Where coils of different phases cross at the ends of a motor's core, something has to keep them apart. Datum: the core's end face and the shaft's axis.
- The core has 24 slots, from radius 23.7 to 37.2, the first at 7.5°, with 3.3 mm teeth between them. Slot linings stand 2 mm out of the core.
- The end turns begin 2.5 mm from the core, in two rings: radii 24.4 to 31.9 and 32.5 to 40.
- In the blocks of four slots centred on 30°, 150° and 270° the wires rise into the inner ring, and the outer ring crosses over them. In the blocks at 90°, 210° and 330° it is the reverse.
- 200 V supply, class F (155 °C), soaked in varnish.
- It is tucked in by hand between winding the two rings.
- 24,000 a year.

There is 0.5 mm between the linings and the end turns, so the part is a flat film 0.25 thick. Polyester gives it strength; aramid paper on both sides brings it to class F and soaks up varnish. A steel-rule die cuts it.

It is one ring, from radius 23.7 to 38, with six notches. Three open inward and reach radius 31.9, where wires rise into the inner ring. Three open outward from 32.5. What is left covers each slot exactly where the other phase crosses it.

The notches stop half a tooth short of each block's edge, so strips 3.3 wide over the teeth join the six pieces. That makes one part to place instead of six. Corners are rounded at 0.5, so that the film doesn't start to tear there when it is tucked in.

The part in build123d (millimetres):

```python
"""Phase paper. Lies on the cuffs, the ends of the slot linings, under both tiers; z = 0 is its underside, 2 mm out from the core's end face, and Z points away from the core. Each tier's coil sides come up through three notches, of four slots each."""

import math
from build123d import *

CORE_SEAT_D = 90
SHRINK_FIT = 0.16
CORE_D = CORE_SEAT_D + SHRINK_FIT
SLOTS = 24
TOOTH = 3.3
SLOT_TOP = 23.7
LINER = 0.25
INNER_TIER, OUTER_TIER = (24.4, 31.9), (32.5, 40)
OUTER_GROUPS = (150, 30, 270)  # phases U, V, W
INNER_GROUPS = tuple((angle + 180) % 360 for angle in OUTER_GROUPS)
PAPER_R = (SLOT_TOP, 38)  # the phase paper covers each slot where the other tier crosses it


def polar(radius, angle):
    return radius * math.cos(math.radians(angle)), radius * math.sin(math.radians(angle))


def flat(sketch, thickness):
    with BuildPart() as piece:
        extrude(sketch, amount=thickness, dir=(0, 0, 1))
    return piece.part


with BuildSketch() as between_teeth:
    Polygon((0, 0), polar(CORE_D, -2 * 360 / SLOTS), polar(CORE_D, 2 * 360 / SLOTS), align=None)
    offset(amount=-TOOTH / 2, kind=Kind.INTERSECTION)
with BuildSketch() as paper:
    Circle(PAPER_R[1])
    Circle(PAPER_R[0], mode=Mode.SUBTRACT)
    with Locations(*[Rot(0, 0, angle) for angle in OUTER_GROUPS]):
        add(between_teeth.sketch & Circle(INNER_TIER[1], mode=Mode.PRIVATE), mode=Mode.SUBTRACT)
    with Locations(*[Rot(0, 0, angle) for angle in INNER_GROUPS]):
        add(between_teeth.sketch - Circle(OUTER_TIER[0], mode=Mode.PRIVATE), mode=Mode.SUBTRACT)
    fillet(paper.vertices(), 0.5)

result = flat(paper.sketch, LINER)
```
